When the craft goes in or out of the water, its hull must breathe through the deck's shoulders. Each opening needs a cup that lets air and water pass but keeps debris over 15 mm out.

Measure from the deck's top surface and the centre line. The opening is an oval 140 × 70 mm, long side fore and aft, cut square to the deck and centred 240 mm out. The deck is flat to 180 mm out, then rounds down with a 110 mm radius. The cover is 4 mm thick. Foam lies 78 mm below the deck under the opening, with a 25 mm air hole 218 mm out.

Loads are splash and a careless hand. There is sun and salt water. Quantity: 120 a year, the same piece on both sides.

The rim has to follow a curved shoulder while the floor stays flat, and bars stand inside. Moulding that would need a costly tool for 120 pieces, so the cup is sintered in PA12, which needs none.

The body is 139.4 × 69.4 mm and drops into the oval with 0.3 mm all round. A lip 6 mm wide and about 3 mm thick lies on the shoulder, with 0.1 mm left for adhesive.

The floor's underside is 75 mm below the deck, 3 mm clear of the foam. Five slots, 11 × 44 mm, give about 2,290 mm² of opening and stop anything over 11 mm. They reach in to 218 mm from the centre line, over the air hole.

Four cross ribs, 3 mm thick, stand between the slots and rise to the shoulder. They stiffen the 3 mm walls and keep hands out of the cup.

CAD program (CadQuery, mm):

```python
"""Vent well. A ribbed oval cup in the cover's shoulder, through which the frame breathes as it floods and drains."""

import math
import cadquery as cq


def sin(angle):
    return math.sin(math.radians(angle))


def cos(angle):
    return math.cos(math.radians(angle))


def tan(angle):
    return math.tan(math.radians(angle))


DECK_FLAT = 180
SHOULDER_R = 110
DRAFT = 3
SKIRT = 280
VENT, VENT_Y, VENT_DEEP, VENT_WALL, VENT_LIP = (140, 70), 240, 75, 3, 6


def hull_section(inset, flat=DECK_FLAT, shoulder=SHOULDER_R):
    """Half of the hull's section square to the deck, inset from the outside."""
    r = shoulder - inset
    y, z = flat + r * cos(DRAFT), r * sin(DRAFT) - shoulder
    hem = y + (SKIRT + z) * tan(DRAFT)
    middle = (90 + DRAFT) / 2
    return (
        cq.Workplane("YZ")
        .moveTo(0, -inset)
        .lineTo(flat, -inset)
        .threePointArc((flat + r * cos(middle), r * sin(middle) - shoulder), (y, z))
        .lineTo(hem, -SKIRT)
        .lineTo(0, -SKIRT)
        .close()
    )


length, width = VENT[0] - 0.6, VENT[1] - 0.6
floor = cq.Workplane("XY", origin=(0, VENT_Y, -VENT_DEEP))
inside = cq.Workplane("XY", origin=(0, VENT_Y, VENT_WALL - VENT_DEEP))

ribs = inside.rarray(24, 1, 4, 1).rect(VENT_WALL, width).extrude(VENT_DEEP + 5)
pockets = (
    inside.slot2D(length - 2 * VENT_WALL, width - 2 * VENT_WALL)
    .extrude(VENT_DEEP + 5)
    .cut(ribs)
)
drains = floor.rarray(24, 1, 5, 1).slot2D(44, 11, 90).extrude(VENT_WALL)

well = (
    floor.slot2D(VENT[0] + 2 * VENT_LIP, VENT[1] + 2 * VENT_LIP)
    .extrude(VENT_DEEP + 5)
    .cut(hull_section(-0.1).extrude(VENT[0], both=True))  # the lip lies on the shoulder
    .union(floor.slot2D(length, width).extrude(VENT_DEEP + 5))
    .intersect(hull_section(-VENT_WALL).extrude(VENT[0], both=True))
    .cut(pockets)
    .cut(drains)
)

result = well
```
